At the end of a plotter's gantry a belt turns round an idler pulley that sits on the free upper end of this upright shaft. The belt's middle plane is the datum, and its two runs pull sideways with up to 69 N each.

Two ball bearings with 4 mm bores hold the shaft, their middles 22 and 48 mm below that plane. The pulley is locked by two M3 set screws at right angles, 7 mm below the plane. Two collars, each with one M3 set screw, sit outside the bearings, with their screws 17 and 53 mm below it. The shaft turns with the pulley at about 80 rev/min, indoors. One is needed per machine, 2,000 a year.

The bearings fix the diameter at 4 mm, so the material has to carry the overhang. At the upper bearing the moment is 2 × 69 × 22 = 3,040 N·mm. With a flat on the shaft the section modulus is about 5.2 mm³, which gives roughly 580 MPa, and in motion the stress reverses with every half turn. Soft stainless rod would stay bent, so I choose 420 and harden it to HRC 50.

Hardening moves a thin rod a little, so the round is ground afterwards, to 3.99 mm, a slip fit in the bearings. The flat is ground then too.

The flat lies 1.5 mm from the axis and runs the whole length. The pulley and both collars each put a set screw on it, wherever they end up in height, and the burr a screw raises there stays below the round, so the shaft can still be drawn out upward. The shaft is 80 mm long, with 0.3 mm chamfers to lead it into the bearings.

CAD program (FreeCAD, mm):

```python
"""Upright shaft, its lower end on z = 0 and its upper end up; the belt's middle plane is z = 64."""

import FreeCAD as App
import Part
from FreeCAD import Vector

AXLE_D, AXLE_FLAT, AXLE_CHAMFER = 4, 1.5, 0.3  # the flat lies 1.5 from the axis
GROUND_D = AXLE_D - 0.01  # 4 g6, a slip fit in the bearings
UPRIGHT_L = 80


def turned(points):
    """A round piece from its half section, as radius and height."""
    section = Part.makePolygon([Vector(r, 0, z) for r, z in points + points[:1]])
    return Part.Face(section).revolve(Vector(0, 0, 0), Vector(0, 0, 1), 360)


def axle(length, flats=(), d=GROUND_D):
    """A 4 mm shaft; its flats face +x."""
    r = d / 2
    shaft = turned([(0, 0), (r - AXLE_CHAMFER, 0), (r, AXLE_CHAMFER),
                    (r, length - AXLE_CHAMFER), (r - AXLE_CHAMFER, length), (0, length)])
    for start, end in flats:
        shaft = shaft.cut(Part.makeBox(AXLE_D, AXLE_D, end - start, Vector(AXLE_FLAT, -AXLE_D / 2, start)))
    return shaft


result = axle(length=UPRIGHT_L, flats=((0, UPRIGHT_L),))
Part.show(result)
```
